A servo turns a robot's body by driving this pinion round a fixed aluminium gear of 60 teeth, module 0.8, 20° pressure angle, at 36 mm centres. The servo's horn faces down; with its face as datum, the gear's teeth lie from 3 to 9 mm below. The horn has an 8 mm pilot and four M2 threads on a 16 mm circle. It turns in a 21.3 mm hole of a mounting plate whose underside is level with its face. Stall torque is 1.4 N m, usual torque a fifth of that. It runs indoors all day, and 30 are needed a year.

Centres of 36 mm with module 0.8 make 90 teeth in all, so the pinion has 30. Its pitch radius is 12 mm, and a stall puts 1.4 / 0.012 = 117 N on a tooth. With 6 mm of face and a form factor of 0.36 the root sees about 68 MPa, which brass carries. Brass also runs better against the aluminium gear than aluminium would.

The teeth are 25.6 mm across the tips, wider than the hole in the mounting plate, so they must stay below it. A plain hub of 21 mm fills the 3 mm between teeth and horn, for 9 mm in all.

The 8 mm bore centres on the horn's pilot. Four 2.2 mm holes run right through for long M2 screws and leave 1.9 mm of metal below the tooth roots. The blank is turned and reamed, then hobbed, then drilled in a jig.

The part in CadQuery (millimetres):

```python
"""Waist pinion, the way up it runs: z = 0 is the lower end of the teeth, and the horn's face lies at z = 9."""

import math
import cadquery as cq


def sin(degrees):
    return math.sin(math.radians(degrees))


def cos(degrees):
    return math.cos(math.radians(degrees))


def ring(radius, count, start=45):
    """Places evenly spaced on a bolt circle."""
    return [(radius * cos(start + 360 * k / count), radius * sin(start + 360 * k / count)) for k in range(count)]


M2_CLEAR = 2.2
BIG_SERVO = dict(pilot=8, circle=16)
BIG_HORN_HOLES = ring(BIG_SERVO["circle"] / 2, 4)
MODULE, BACKLASH = 0.8, 0.06
WAIST_PINION_TEETH = 30
WAIST_FACE = 6
PINION_H = 9


def gear_outline(teeth):
    """Involute teeth of 20 degrees, the first on +x."""
    pitch = MODULE * teeth / 2
    base, tip, root = pitch * cos(20), pitch + MODULE, pitch - 1.25 * MODULE
    involute = lambda r: math.sqrt(max(r / base, 1) ** 2 - 1) - math.acos(min(base / r, 1))
    half = lambda r: (math.pi * MODULE / 2 - BACKLASH) / (2 * pitch) + involute(pitch) - involute(r)
    at = lambda r, k, side: (r * math.cos(2 * math.pi * k / teeth + side * half(r)), r * math.sin(2 * math.pi * k / teeth + side * half(r)))
    outline = cq.Workplane("XY").moveTo(*at(root, 0, -1))
    for k in range(teeth):
        if k:
            outline = outline.lineTo(*at(root, k, -1))
        outline = (
            outline.threePointArc(at(pitch, k, -1), at(tip, k, -1))
            .threePointArc(at(tip, k, 0), at(tip, k, 1))
            .threePointArc(at(pitch, k, 1), at(root, k, 1))
        )
    return outline.close()


pinion = gear_outline(WAIST_PINION_TEETH).extrude(WAIST_FACE)

# Boss that meets the horn
boss = (
    cq.Workplane("XY", origin=(0, 0, WAIST_FACE))
    .circle(21 / 2)
    .extrude(PINION_H - WAIST_FACE)
    .faces(">Z")
    .edges()
    .chamfer(0.3)
)
pinion = pinion.union(boss)

# Bore, chamfered at both ends
pinion = (
    pinion.faces(">Z")
    .workplane(origin=(0, 0, 0))
    .hole(BIG_SERVO["pilot"])
    .edges("%CIRCLE")
    .edges(cq.selectors.BoxSelector((-5, -5, -1), (5, 5, PINION_H + 1), boundingbox=True))
    .chamfer(0.3)
)

# Horn screws
pinion = (
    pinion.faces(">Z")
    .workplane(origin=(0, 0, 0))
    .pushPoints(BIG_HORN_HOLES)
    .hole(M2_CLEAR)
)

result = pinion
```
